Air from a blower enters a motor's cowl through a box at its rear end. A U-shaped steel trough, 206 wide inside with a round bottom about the shaft axis, forms the sides and floor. This part closes the rest: front, top and back.

Measure back from the trough's front edge and up from the shaft. The trough is 125 long and 126 high. In front, a tube of 206 bore joins on the shaft axis and must stay open to the air. A round sensor cover, 95 across, sticks out through the back on the same axis.

The 4 kg blower stands on top. Its gasket has an opening of 88 by 94, centred at 58, and its four M4 screws sit at 8.5 and 113.5, 57.5 to either side. The motor turns over in use, so the blower also hangs from this part. It will be welded in and painted.

Three walls that meet at two straight edges can be one sheet with two folds, which saves two weld seams and keeps the corners tight. I use 2 mm DC01, which welds and folds easily, with an inside bend radius of 1.

The blank is laser-cut with the air opening and a 97 hole in the back wall, 1 clear all round the sensor cover. The front wall is cut away to the tube's 206 bore, so only its two shoulders and the strip above remain. The back wall runs down to the round floor.

The part is 205.6 wide, 0.2 less than the trough on each side, so that it drops in before welding. Four holes of 5.4 take clinch nuts, since 2 mm of sheet is too thin for an M4 thread. They lie close to the folds, so they are drilled after folding.

CAD program (build123d, mm):

```python
"""Cowl hood. Front wall, top and back wall of the cowl's box, folded from one sheet.

The origin is on the shaft axis at the trough's front edge; y points up and z forward, so distances back are negative z."""

from build123d import *

COWL_R, COWL_T, COWL_BEND, COWL_TOP = 105, 2, 1, 126
PLENUM_X = -494
COWL_END = -619
HOOD_PLAY, HOOD_TIP_H, BACK_HOLE_D, CLINCH_HOLE = 0.2, 20, 97, 5.4
BLOWER_X = -464
SCROLL_REAR = -136
THROAT_X = -40
FOOT_X = -91
FOOT_HOLES = (105, 115)
OUTLET_X, OUTLET_SIZE = (SCROLL_REAR + THROAT_X) / 2, (88, 94)
DOWN = (Align.CENTER, Align.CENTER, Align.MAX)


def corners(size, x=0, y=0):
    return [(x + i * size[0] / 2, y + j * size[1] / 2) for i, j in ((1, 1), (-1, 1), (-1, -1), (1, -1))]


def outline(points, plane=Plane.XY):
    """A closed outline; a third number rounds that corner."""
    with BuildSketch(plane) as sketch:
        Polygon(*[p[:2] for p in points], align=None)
        for p in points:
            if len(p) > 2:
                fillet(sketch.vertices().sort_by_distance((p[0], p[1], 0))[0], p[2])
    return sketch.sketch


def u_section(radius, top):
    with BuildSketch() as section:
        Circle(radius)
        Rectangle(2 * radius, top, align=(Align.CENTER, Align.MIN))
    return section.sketch


length, inside, outer = COWL_END - PLENUM_X, COWL_R - COWL_T, COWL_BEND + COWL_T
side = [(HOOD_TIP_H, 0), (COWL_TOP, 0, outer), (COWL_TOP, length, outer), (-COWL_R, length), (-COWL_R, length + COWL_T),
        (COWL_TOP - COWL_T, length + COWL_T, COWL_BEND), (COWL_TOP - COWL_T, -COWL_T, COWL_BEND), (HOOD_TIP_H, -COWL_T)]
top = Plane(origin=(0, COWL_TOP, BLOWER_X - PLENUM_X), x_dir=(0, 0, 1), z_dir=(0, 1, 0))  # its x runs forward, from the blower wheel's axis, 30 in front of the trough
with BuildPart() as hood:
    extrude(outline(side, Plane.YZ), COWL_R, both=True)
    extrude(u_section(inside - HOOD_PLAY, COWL_TOP), length, mode=Mode.INTERSECT)
    Cylinder(inside, COWL_T, align=DOWN, mode=Mode.SUBTRACT)
    Hole(BACK_HOLE_D / 2)
    with BuildSketch(top):
        with Locations((OUTLET_X, 0)):
            RectangleRounded(*OUTLET_SIZE, 4)
        with Locations(*corners(FOOT_HOLES, FOOT_X)):
            Circle(CLINCH_HOLE / 2)
    extrude(amount=-COWL_T, mode=Mode.SUBTRACT)

result = hood.part
```
